Site cables enter a wall-mounted switch panel from below, through a removable gland plate. This part closes the bottom of the body around that plate. x runs from the centre line, z out from the wall.

- It is welded between side walls 397 mm apart and against a back sheet whose front is at z = 1.5. The inside corners have a 1.5 mm radius.
- The body's front face is at z = 178, cut away between x = ±179.5 for the lowest 19 mm. Side sealing lips start at that height, with inner faces at x = ±176.5, and end at z = 195.5. Continue this lip across the bottom.
- The gland plate is 320 x 158 mm, centred at z = 90, with 4.2 mm tapping screws at x = 0 and ±151, z = 20 and 160.
- M6 earth studs stand at x = ±172, z = 143.
- Two rows of M40 glands must fit, with nuts about 50 mm across.
- IP54. Build rate: 1,000 a year, no dedicated tooling.

This part has to close the bottom, carry the gland plate and finish the door's sealing lip. One piece of 1.5 mm DC01 does all three: laser cut, bent twice at the front, welded in and then powder coated.

The first bend makes a 19 mm rim at z = 178, the second turns the lip out to z = 195.5. The lip is 353 mm long, so it butts between the side lips. Small ears beside the rim close the corners up to the back of the body's front face. A 0.7 mm relief parts each ear from the bend. This slot leads into the cabinet, and so does a 3 x 1.5 mm opening left at each end of the lip, just below the side lip. Left open, any of the four would cost the body its IP54, so the MIG weld runs on across them and fills them before coating. All are small enough to fill without a patch.

The cable opening is 280 x 120 mm. Its 120 mm takes two rows of 50 mm gland nuts, and it still leaves the gland plate a seat 20 mm wide at the ends and 19 mm along the sides.

The six screw holes are 3.2 mm, so 4.2 mm tapping screws cut their own thread and no nuts are needed inside. Two 6 mm holes take the earth studs. Mask these holes and the sheet around them before coating, as powder there would insulate the body's earth.

CAD program (build123d, mm):

```python
"""Floor, drawn upside down: its outside is at y = 0, its rim points toward -y and its lip toward +z. Half a turn about z brings it to its place."""

from build123d import *

WIDTH = 400
DEPTH = 200
SHEET = 1.5  # also the inside radius of its bends
BODY_DEPTH, RIM, END_RIM, LIP_Z = 178, 22, 19, 195.5  # the rim at the sides, and at roof and floor
RELIEF = 0.7  # filled by the weld
LIP_X = WIDTH / 2 - RIM
GLAND_Z = 90
GLAND_OPENING = (280, 120, 14)
GLAND_SCREWS = [(x, y) for x in (-151, 0, 151) for y in (-70, 70)]  # their masked seats earth the plate
FLOOR_STUDS = [(172, 0, 143), (-172, 0, 143)]
PILOT_42 = 3.4


def drafted(sketch, plane, amount, angle, mode=Mode.ADD):
    """Extrudes a sketch from its plane, with draft on the sides."""
    bodies = extrude(sketch, amount, dir=plane.z_dir, mode=Mode.PRIVATE).solids()
    if angle:
        bodies = [body.draft(body.faces() - body.faces().filter_by(plane), plane, angle if amount > 0 else -angle) for body in bodies]
    add(bodies, mode=mode)


def pad(size, start, end, at=((0, 0),), draft=0, plane=Plane.XY, mode=Mode.ADD):
    """Extrudes a circle (d) or a rectangle (w, h[, r]) at each place; draft narrows it toward its end."""
    with BuildSketch(plane.offset(start)) as outline:
        with Locations(*at):
            if not isinstance(size, tuple):
                Circle(size / 2)
            elif len(size) == 2:
                Rectangle(*size)
            else:
                RectangleRounded(*size)
    drafted(outline.sketch, plane.offset(start), end - start, draft, mode)


def pocket(*sizes, **more):
    pad(*sizes, **more, mode=Mode.SUBTRACT)


def folded(plane, *corners, t=SHEET):
    """Section of a sheet that is bent at the corners of its middle line, with an inside radius of t."""
    with BuildSketch(plane) as section:
        with BuildLine():
            FilletPolyline(*corners, radius=1.5 * t)
        trace(line_width=t)
    return section.sketch


def rim_corners(wall, rim):
    """Middle line of the body's front: wall, front face, raised sealing lip."""
    side, lip, front = wall - SHEET / 2, wall - rim - SHEET / 2, BODY_DEPTH - SHEET / 2
    return [(side, front), (lip, front), (lip, LIP_Z)]


def both_sides(corners):
    return [(-x, z) for x, z in reversed(corners)] + corners


def make_roof():
    with BuildPart() as roof:
        extrude(folded(Plane.YZ, (-SHEET / 2, SHEET), *rim_corners(0, END_RIM)), LIP_X + SHEET, both=True)
        pocket((4 * SHEET, 4 * SHEET), BODY_DEPTH - SHEET, DEPTH, [(s * (LIP_X + SHEET), -END_RIM - SHEET) for s in (-1, 1)])  # the weld fills what this leaves open below the side lips
        pad((WIDTH - 2 * SHEET, BODY_DEPTH - 3 * SHEET, SHEET), 0, SHEET, [(0, (BODY_DEPTH - SHEET) / 2)], plane=Plane.XZ)
        ear = RIM - 2 * SHEET - RELIEF  # closes the corner up to the shell's front
        pad((ear, 10, SHEET), 0, SHEET, both_sides([((WIDTH - ear) / 2 - SHEET, BODY_DEPTH - SHEET - 5)]), plane=Plane.XZ)
    return roof.part


with BuildPart() as floor:
    add(make_roof())
    pocket(GLAND_OPENING, 0, SHEET, [(0, GLAND_Z)], plane=Plane.XZ)
    pocket(PILOT_42 - 0.2, 0, SHEET, [(x, GLAND_Z + z) for x, z in GLAND_SCREWS], plane=Plane.XZ)
    pocket(6, 0, SHEET, [(x, z) for x, _, z in FLOOR_STUDS], plane=Plane.XZ)

result = floor.part
```
